- Slides in a steel rail's groove and carries one end of a scissor's cross pin.
- Groove: 24 mm high, 7 mm deep, 100.3 mm long, with 3.5 mm corner radii. Travel is 68 mm.
- Pin: 15.96 mm, ending 0.3 mm short of the groove's floor, with a 1 mm chamfer. The shoe does not turn on it: retaining compound bonds the two.
- An arm's bush runs just outside the groove; stand out of it by less than 0.4 mm.
- Load: up to 1.3 kN on one long edge, at 12.5 mm/s.
- Grease comes from a nipple in the rail, on the unloaded side. Grit and dust get in.
- Sixteen per truck, 3,200 a year.

Slow sliding under load on steel, with grease that may come late, asks for phosphor bronze. The shoe is milled from flat bar, 32 x 23.9 x 7 mm, which leaves 0.1 mm of play in the groove's height. Its corners are rounded 4 mm to stay clear of the groove's own.

The loaded edge keeps about 18 mm of flat after corners and notches. Times 7 mm that is roughly 125 mm², so 1.3 kN gives 10 MPa, low for greased bronze.

Two notches in that edge, 3 mm wide and 2.5 mm deep at 10 mm to each side of the middle, hold felt wipers. They keep grit out of the track between them and the grease in. A way 3 mm wide and 1 mm deep runs across the back. It leads grease from the unloaded edge, past the pin's chamfered end, to the loaded one. The pin sits in a plain 16 mm bore with a lead-in, which leaves 0.04 mm on the diameter for the retaining compound.

The model, in FreeCAD:

```python
"""Shoe."""

import FreeCAD as App
import Part
from FreeCAD import Vector

PIN_D = 16
GROOVE_H = 24
GROOVE_R = 3.5
SHOE_L = 32
SHOE_T = 7
SHOE_PLAY = 0.1
GREASE_WAY = (3, 1)
WIPER_U = 10
WIPER_W = 3
WIPER_DEEP = 2.5
UP = Vector(0, 0, 1)
SIDES = (-1, 1)


def drilled(shape, spots, way, diameter, depth):
    return shape.cut([Part.makeCylinder(diameter / 2, depth, spot, way) for spot in spots])


def bored(shape, spots, way, diameter, depth, lead=0.5):
    """A bore that something is fitted into, with a lead-in chamfer."""
    shape = drilled(shape, spots, way, diameter, depth)
    return shape.cut([Part.makeCone(diameter / 2 + lead, diameter / 2, lead, spot, way) for spot in spots])


WIPER_SPOTS = [(s * WIPER_U, (SHOE_PLAY - GROOVE_H) / 2) for s in SIDES]


def wiper_slot(x, y):
    r = WIPER_W / 2
    straight = WIPER_DEEP - r
    a = Vector(x - r, y - straight, 0)
    b = Vector(x - r, y + straight, 0)
    c = Vector(x + r, y + straight, 0)
    d = Vector(x + r, y - straight, 0)
    wire = Part.Wire([
        Part.makeLine(a, b),
        Part.Arc(b, Vector(x, y + WIPER_DEEP, 0), c).toShape(),
        Part.makeLine(c, d),
        Part.makeLine(d, a),
    ])
    return Part.Face(wire).extrude(UP * SHOE_T)


def make_shoe():
    width = GROOVE_H - SHOE_PLAY
    shoe = Part.makeBox(SHOE_L, width, SHOE_T, Vector(-SHOE_L / 2, -width / 2, 0))
    corners = [e for e in shoe.Edges if abs(e.CenterOfMass.z - SHOE_T / 2) < 1e-6]
    shoe = shoe.makeFillet(GROOVE_R + 0.5, corners)
    shoe = shoe.cut([wiper_slot(x, y) for x, y in WIPER_SPOTS])
    shoe = bored(shoe, [Vector(0, 0, 0)], UP, PIN_D, SHOE_T)
    grease_way = Part.makeBox(
        GREASE_WAY[0], GROOVE_H, GREASE_WAY[1],
        Vector(-GREASE_WAY[0] / 2, -GROOVE_H / 2, SHOE_T - GREASE_WAY[1]),
    )
    return shoe.cut(grease_way).removeSplitter()  # it passes the pin by the pin's chamfer


result = make_shoe()
Part.show(result)
```
